- Holds one end of a fixed roller axle in its side plate and draws the plate tight against the parts on the axle.
- The side plate is aluminium, with a 12 mm hole whose rim is chamfered by 0.5 mm.
- The axle's end lies 0.5 mm inside the plate's outer face and is tapped M6.
- Pull along the axle: about 5 kN when tightened.
- The plate's outer face is flat and free for 40 mm round the axis.
- It is undone whenever the side plate comes off, so the soft plate must not be dented.
- 50 a year.

An ordinary M6 washer is 12 mm wide and would drop into the axle's hole, so the screw needs a disc that bridges it.

I make the disc 36 mm wide. Outside the 13 mm chamfer it covers about 885 mm², over which 5 kN would average 5.6 MPa. A 4 mm disc presses hardest near the hole, though: spread at 45° from the screw's head, the load reaches about 18 mm across, which leaves 122 mm² and 41 MPa. That is far below the 240 MPa or so at which 6061-T6 yields, and leaves the aluminium unmarked. The screw's 10 mm head reaches close to the hole's rim, so shear is low: 5,000 / (π x 10 x 4) = 40 MPa at 4 mm thickness. Bending asks more. At worst the plate bears evenly out to the disc's edge, on average 9 mm further out than the head; the section across the hole then takes 5,000 x 9 / π = 14,300 N mm on 29.4 x 4² / 6 = 78 mm³, or 183 MPa. Drawn free-cutting steel yields at about 375 MPa.

Free-cutting steel bar is drilled 6.6 mm, turned and parted off. The inner face stays flat. The outer edge has a 1 mm chamfer, kind to hands during a change. Zinc plating is enough indoors.

The part in CadQuery (millimetres):

```python
"""Axle cap."""

import cadquery as cq

CAP_D, CAP_T = 36, 4
CLEARANCE = {3: 3.4, 4: 4.5, 5: 5.5, 6: 6.6, 8: 9, 10: 11}  # ISO 273

cap = (
    cq.Workplane("XY")
    .circle(CAP_D / 2)
    .circle(CLEARANCE[6] / 2)
    .extrude(CAP_T)
    .faces(">Z")
    .edges(cq.selectors.RadiusNthSelector(-1))
    .chamfer(1)
)

result = cap
```
